One turn of this screw must move a milling slide 1.27 mm through a left-hand 3/8-20 nut, 22 mm tall, whose lower face goes down to 213 mm below the top of the bed, the datum, where it lands on the foot. A fixed collar guides the screw in a 6.35 mm bore from 17 mm below the datum to 1.7 mm above it, with a bronze washer (6.7 mm bore, 1.6 mm thick) under it that takes 210 N of upward thrust; a lock lever on the same thread rises to 22 mm below the datum. The handwheel's hub, bored 6.35 mm from 5.3 to 26.8 mm above, turns the screw and carries the hanging 75 N by a set screw with a 2.6 mm point, which ends 2.7 mm from the axis at 15.1 mm and dips outwards by 8°. End play should be 0.02 mm, and 1,000 are made a year.

The thread is 191 mm long on a 9.5 mm rod, which would bend away from a cutting tool, so I roll it. Rolling raises the crests, so that length is first centreless-ground to about the pitch diameter, 8.7 mm; the land above it stays at 9.5 mm. Rolling wants a ductile steel without lead: C45. Only the journal, 45 mm long and 6.32 mm across, is turned.

The thread stops 2 mm below the shoulder, leaving a plain land, but still runs 1.4 mm past the lever's highest point. The shoulder presses on the bronze washer over about 24 mm², 9 MPa at 210 N. The lower end hangs free, 1 mm above the foot.

For the set screw I mill a notch whose floor slopes 8°, square to the set screw. It is deepest at its lower end, so the hanging load pulls a shallower part under the point and wedges it, where a plain journal would rely on friction alone.

The journal ends 0.4 mm below the top of the hub. A 0.9 mm chamfer at the foot starts the nut.

The model, in FreeCAD:

```python
"""Leadscrew, upright: z = 0 is its lower end, 212 mm below the top of the bed.

BED_Z, BED_TOP, RACE_Z, HUB_Z, LEAD_Z and SHOULDER_Z are heights above the underside of the foot.
"""

import FreeCAD as App
import Part
from FreeCAD import Vector
from math import radians, tan

INCH = 25.4
EDGE = 0.4  # chamfer of turned edges
LEAD_D = INCH * 3 / 8
SHOULDER_WASHER = (6.7, 12.7, 1.6)  # bronze, takes the drilling thrust
RACE, CAGE = (6.4, 17.45, 0.8), (6.4, 17.45, 2.0)
BASE_H = 5 * INCH
BED_L = 282
BED_Z = 58
BED_TOP = BED_Z + BED_L
FLANGE_H = 5
COLLAR_L = 22
RECESS_DEPTH = 3.3
JOURNAL_BORE = INCH / 4
SKIRT_DEPTH = 5
RACE_Z = BED_TOP + FLANGE_H - RECESS_DEPTH
WHEEL_T = 4
HUB_H = 17.5
JOURNAL_FLAT, HUB_SCREW_Z, NOTCH_ANGLE = 2.7, 9.8, 8  # the set screw's point, on a flat that slopes
WHEEL_H = HUB_H + WHEEL_T
HUB_Z = RACE_Z + 2 * RACE[2] + CAGE[2]
END_PLAY, JOURNAL_D, LEAD_CHAMFER = 0.02, JOURNAL_BORE - 0.03, 0.9
NOTCH_DROP = 3.2  # floor of a whistle notch: a pull on the leadscrew wedges its slope under the set screw
LAND_L = 2  # plain between the rolled thread and the shoulder
LEAD_Z = BASE_H + 1
SHOULDER_Z = BED_TOP - COLLAR_L + SKIRT_DEPTH - END_PLAY - SHOULDER_WASHER[2]
THREAD_L = SHOULDER_Z - LEAD_Z - LAND_L
LEAD_L = HUB_Z + WHEEL_H - EDGE - LEAD_Z
NOTCH_Y, NOTCH_Z = NOTCH_DROP * tan(radians(NOTCH_ANGLE)) - JOURNAL_FLAT, HUB_Z + HUB_SCREW_Z - NOTCH_DROP - LEAD_Z

profile = Part.makePolygon([
    Vector(0, 0, 0),
    Vector(LEAD_D / 2 - LEAD_CHAMFER, 0, 0),
    Vector(LEAD_D / 2, 0, LEAD_CHAMFER),
    Vector(LEAD_D / 2, 0, THREAD_L + LAND_L - EDGE),
    Vector(LEAD_D / 2 - EDGE, 0, THREAD_L + LAND_L),
    Vector(JOURNAL_D / 2, 0, THREAD_L + LAND_L),
    Vector(JOURNAL_D / 2, 0, LEAD_L - EDGE),
    Vector(JOURNAL_D / 2 - EDGE, 0, LEAD_L),
    Vector(0, 0, LEAD_L),
    Vector(0, 0, 0),
])
screw = Part.Face(profile).revolve(Vector(0, 0, 0), Vector(0, 0, 1), 360)

wedge = Part.makePolygon([
    Vector(-JOURNAL_D, NOTCH_Y, NOTCH_Z),
    Vector(-JOURNAL_D, NOTCH_Y - JOURNAL_D, NOTCH_Z + JOURNAL_D / tan(radians(NOTCH_ANGLE))),
    Vector(-JOURNAL_D, NOTCH_Y - JOURNAL_D, NOTCH_Z),
    Vector(-JOURNAL_D, NOTCH_Y, NOTCH_Z),
])
notch = Part.Face(wedge).extrude(Vector(2 * JOURNAL_D, 0, 0))

result = screw.cut(notch)
Part.show(result)
```
